A 6.7 kg battery is lowered by hand into a drone and plugs onto upright contacts, which this part must hold and protect; 10,000 a year. Take x from the middle, y from the contacts' outer face back to the frame, and z from the arms' axis. Two copper bars, 2 mm thick, 22 wide from z -40.5 up and 18 where they rise past z 18 to 40, stand at x ±22, each on a 4.2 mm tapping screw at z 8; a data contact 10 wide stands between. The battery's underside stops at z 21.5 and has guide slots of 4.7 by 12.3 mm, centred at x ±39, y 6, up to z 54. Their mouths flare to 8.7 by 16.3 mm over the first 3.4 mm, and those of its slots for the blades flare over 1.7 mm. The frame offers M4 threads at x ±41, z 10, y 37. A cover takes 2.9 mm screws at (±41, -35) and (0, -2), and small cables leave below. Contacts carry 48 V and 400 A at peak.

People drop batteries in crookedly, and the copper blades shouldn't be what straightens them. Two horns, 4.4 by 12 mm, therefore rise to z 52, 12 mm above the blades. They taper at the tip and are at full width from z 42 down, so the battery is in line before it meets copper. They fit the slots with 0.15 mm a side and take the side loads.

The shell is an open box, 100 mm wide and 65 high, with a 3 mm back, injection-moulded with draft along y, which takes the walls from 2.1 mm at the rim to 2.8 mm at the back. Flame-retardant, glass-filled nylon suits live parts at this current. Posts from the back carry each bar 2 mm below the rim, flush with the cover's face. Slots in the top wall let blades and data contact out and stop them turning. A notch 18 mm wide in the bottom passes the small cables. The posts are cored from behind to limit sinking.

The model, in CadQuery:

```python
"""Socket shell."""

import cadquery as cq

BAR_T = 2
SOCKET_DEPTH = 37
SOCKET_W = 100
SOCKET_Z = (-44, 21)
SOCKET_SCREWS, SOCKET_COVER_SCREWS, BAR_X, BAR_SCREW_Z = [(-41, 10), (41, 10)], [(-41, -35), (41, -35), (0, -2)], 22, 8
HORN_X, HORN_T, HORN_L, HORN_TOP = 39, 4.4, 12, 52  # they find the pack before the blades do, and take its side loads
CLEAR = {2: 2.4, 3: 3.4, 4: 4.5, 5: 5.5, 6: 6.6, 8: 8.5}
BOTH = (1, -1)
DRAFT = 0.6


def plane_at(y):
    """An XZ workplane at the given y; positive extrusions go towards -y."""
    return cq.Workplane("XZ", origin=(0, y, 0))


def rounded(w, h, r):
    return cq.Sketch().rect(w, h).vertices().fillet(r).reset()


BLADE_W = 18
BLADE_TOP = 40
CONTACT_W = 10
BARS = [(side * BAR_X, BAR_SCREW_Z) for side in BOTH]

z0, z1 = SOCKET_Z
mid = (z0 + z1) / 2
back = SOCKET_DEPTH - 3

body = (
    plane_at(SOCKET_DEPTH)
    .center(0, mid)
    .placeSketch(rounded(SOCKET_W, z1 - z0, 5))
    .extrude(SOCKET_DEPTH, taper=DRAFT)
)
cavity = (
    plane_at(0)
    .center(0, mid)
    .placeSketch(rounded(SOCKET_W - 5, z1 - z0 - 5, 3))
    .extrude(-back, taper=DRAFT)
)
body = (
    body.cut(cavity)
    .union(plane_at(back).pushPoints(BARS).circle(9.5 / 2).extrude(back - BAR_T, taper=DRAFT))
    .union(plane_at(back).pushPoints(SOCKET_COVER_SCREWS).circle(7 / 2).extrude(back, taper=DRAFT))
    .cut(plane_at(BAR_T).pushPoints(BARS).circle(3.4 / 2).extrude(BAR_T - 14, taper=DRAFT))
    .cut(plane_at(0).pushPoints(SOCKET_COVER_SCREWS).circle(2.4 / 2).extrude(-14, taper=DRAFT))
    .cut(plane_at(SOCKET_DEPTH).pushPoints(BARS).circle(5 / 2).extrude(SOCKET_DEPTH - 16, taper=DRAFT))
    .cut(
        plane_at(SOCKET_DEPTH)
        .pushPoints(SOCKET_COVER_SCREWS)
        .circle(3.8 / 2)
        .extrude(SOCKET_DEPTH - 16, taper=DRAFT)
    )
    .cut(plane_at(0).pushPoints([(x, z1) for x, _ in BARS]).rect(BLADE_W + 0.4, 8).extrude(-(BAR_T + 0.1)))
    .cut(plane_at(0).center(0, z1).rect(CONTACT_W + 0.2, 8).extrude(-(BAR_T + 0.1)))
)

horn_side = (
    cq.Workplane("YZ")
    .polyline(
        [
            (0, 0),
            (HORN_L, 0),
            (HORN_L, BLADE_TOP + 2),
            (HORN_L - 3, HORN_TOP + 1),
            (3, HORN_TOP + 1),
            (0, BLADE_TOP + 2),
        ]
    )
    .close()
    .extrude(SOCKET_W, both=True)
)
for x in (-HORN_X, HORN_X):
    # guide horn
    horn = (
        plane_at(HORN_L / 2)
        .polyline(
            [
                (x + HORN_T / 2, z1 - 2),
                (x + HORN_T / 2, BLADE_TOP + 2),
                (x + 0.7, HORN_TOP),
                (x - 0.7, HORN_TOP),
                (x - HORN_T / 2, BLADE_TOP + 2),
                (x - HORN_T / 2, z1 - 2),
            ]
        )
        .close()
        .extrude(HORN_L / 2, both=True, taper=DRAFT)
        .intersect(horn_side)
    )
    body = body.union(horn)
    for end in (0, SOCKET_DEPTH):
        body = body.union(
            plane_at(HORN_L / 2)
            .center(x, z1 - 0.8)
            .rect(7, 2.4)
            .extrude(HORN_L / 2 - end, taper=DRAFT)
        )

result = (
    body
    # way out for the small cables
    .cut(plane_at(0).center(0, z0).rect(18, 10).extrude(-28, taper=DRAFT))
    .cut(plane_at(back).pushPoints(SOCKET_SCREWS).circle(CLEAR[4] / 2).extrude(back - SOCKET_DEPTH))
)
```
